- Centre contact of a turning mains connection, 230 V and 4.4 A.
- Moulded into a plastic body. Datum: that body's front face.
- Ahead of the face: a sprung wiper about 2.7 mm wide presses on it at 2.4 mm with 2.3 N, where the pin must be 2.5 mm across. A wall stands at 6.1 mm.
- Behind the face: a live ring with a 7 mm bore surrounds it from 3 to 13.5 mm.
- The cord's stranded core, 0.75 mm², comes in on the axis; its insulation ends 19.5 mm behind the face. The joint must be made before moulding and last for life.
- From 13.5 to 20.5 mm behind the face, another insulated core passes 1.75 mm from the axis.
- The wiper slides round it whenever the handle is turned.
- 200,000 a year.

It needs a smooth track at one end and a sound wire joint at the other. Cartridge brass conducts well and is ductile enough both to be cold headed and to be crimped. At 200,000 a year, heading from wire wastes almost nothing. A 4 µm nickel plating protects the track.

The pin is 25 mm long. It stands 5.5 mm out of the body, which covers the wiper and leaves 0.6 mm to the wall. The tip is bevelled by 0.3 mm.

The rear end is a crimp cup, 3 mm outside with a 1.5 mm bore, 4 mm deep. The strands' bare section of 0.75 mm² is about 1 mm across when solid, so they enter easily. The cup ends where the core's insulation does. Its 1.5 mm outer radius leaves 0.25 mm to the passing core.

The step from 2.5 to 3 mm lies inside the plastic and stops the pin from being drawn out forward.

CAD program (FreeCAD, mm):

```python
"""Contact pin. z = 0 lies 3 mm behind the plastic body's front face, and z runs toward the cord."""

import FreeCAD as App
import Part
from FreeCAD import Vector

PIN_TIP, PIN_D, PIN_END, PIN_CUP = 8.5, 2.5, 16.5, (3, 1.5, 4)  # the cup's outside, bore and depth

r, (d, bore, deep) = PIN_D / 2, PIN_CUP

points = [
    (0, -PIN_TIP),
    (r - 0.3, -PIN_TIP),
    (r, 0.5 - PIN_TIP),
    (r, PIN_END - deep - 1.3),
    (d / 2, PIN_END - deep - 0.8),
    (d / 2, PIN_END),
    (bore / 2, PIN_END),
    (bore / 2, PIN_END - deep),
    (0, PIN_END - deep),
]
profile = Part.makePolygon([Vector(x, 0, z) for x, z in points + points[:1]])

result = Part.Face(profile).revolve(Vector(0, 0, 0), Vector(0, 0, 1), 360)
Part.show(result)
```
